The shaft joins rotor, bearings and propeller in a small drone motor. Heights are from the motor's mounting face.

- Two bearings of 3 mm bore, at 1.9 to 4.9 and 6.4 to 9.4 mm. Their inner rings are 4.3 mm across; nothing else on the bearings may be touched.
- The rotor's aluminium top, 5.5 mm bore, from 11.2 to 14.2 mm, must be fixed for good.
- A propeller with a 5.05 mm bore sits on it, 6 mm high, and is centred by its lowest 3 mm.
- An M5 lock nut, 6.5 mm high, clamps the propeller.
- From below, an M2 × 4 screw with a 0.5 mm spacer keeps the shaft in; the bearings need 0.05 mm of end play.

It turns at 36,000 rpm, carries up to 0.054 N m and pulls up with 6 N. Crashes hit the propeller. We need 1,600 a year, as light as is sensible.

Crashes bend the 3 mm journal first, so the steel is 42CrMo4, hardened and tempered. Journal and rotor seat are ground in one holding to run true.

Above the upper bearing a 4 mm step rests on the inner ring alone. A 6.6 mm collar then stops the rotor's top at 11.2 mm, on a seat of 5.53 mm: 0.03 mm of press. From there the shaft is a plain 5 mm up to 19 mm, which centres the propeller on smooth steel, and M5 to its top at 26.6 mm.

The lower end stands 0.05 mm below the bearing. The spacer tightens against the shaft, not the ring, and that gives the end play. The M2 thread is 4.4 mm deep and leaves a 0.5 mm wall; 6 N over 3.9 mm² is only 1.5 MPa. A 2.5 mm bore, 15 mm deep from the top, saves about 0.6 g.

CAD program (build123d, mm):

```python
"""Motor shaft."""

from build123d import *

ON_BASE = (Align.CENTER, Align.CENTER, Align.MIN)
BEARING_BORE = 3
BEARING_W = 3
STATOR_H = 3.5
STATOR_Z = 5.9
COLUMN_TOP = STATOR_Z + STATOR_H
BEARING_Z = (1.9, COLUMN_TOP - BEARING_W)
PRESS = 0.03
BELL_UNDER = 11.2
SEAT_Z = 14.2
BELL_BORE, COLLAR_D, COLLAR_Z, STEP_D = 5.5, 6.6, 10.3, 4
PROP_THREAD = 5
SHAFT_TOP = 26.6
SHAFT_HOLLOW = (2.5, 15)
END_PLAY, END_THREAD, END_THREAD_L, END_DRILL_L = 0.05, 2, 4.4, 6


def rounded(corners):
    """A polygon through (x, y, corner radius)."""
    with BuildSketch(mode=Mode.PRIVATE) as sketch:
        with BuildLine():
            Polyline(*[c[:2] for c in corners], close=True)
        make_face()
        for x, y, r in corners:
            if r:
                fillet(sketch.vertices().sort_by_distance((x, y, 0))[0], r)
    face = sketch.sketch.face()
    return face if face.normal_at().Z > 0 else -face


def turned(profile):
    """A half section through (radius, z), to be revolved about z."""
    return Plane.XZ * rounded([(r, z, 0) for r, z in profile])


SHAFT_END = BEARING_Z[0] - END_PLAY
SHAFT_PROFILE = [  # radius, z; from the lower end
    (BEARING_BORE / 2 - 0.1, SHAFT_END), (BEARING_BORE / 2, SHAFT_END + 0.1), (BEARING_BORE / 2, COLUMN_TOP), (STEP_D / 2, COLUMN_TOP), (STEP_D / 2, COLLAR_Z),
    (COLLAR_D / 2, COLLAR_Z), (COLLAR_D / 2, BELL_UNDER), ((BELL_BORE + PRESS) / 2, BELL_UNDER), ((BELL_BORE + PRESS) / 2, SEAT_Z - 0.5),
    (PROP_THREAD / 2, SEAT_Z - 0.1), (PROP_THREAD / 2, SHAFT_TOP - 0.5), (PROP_THREAD / 2 - 0.5, SHAFT_TOP)]

hollow, deep = SHAFT_HOLLOW
with BuildPart() as shaft:
    revolve(turned([(0, SHAFT_END), *SHAFT_PROFILE, (0, SHAFT_TOP)]), Axis.Z)
    with Locations((0, 0, SHAFT_TOP)):
        Hole(hollow / 2, deep)
    with Locations((0, 0, SHAFT_END)):
        Cylinder(END_THREAD / 2, END_THREAD_L, align=ON_BASE, mode=Mode.SUBTRACT)
        Cylinder(1.6 / 2, END_DRILL_L, align=ON_BASE, mode=Mode.SUBTRACT)

result = shaft.part
```
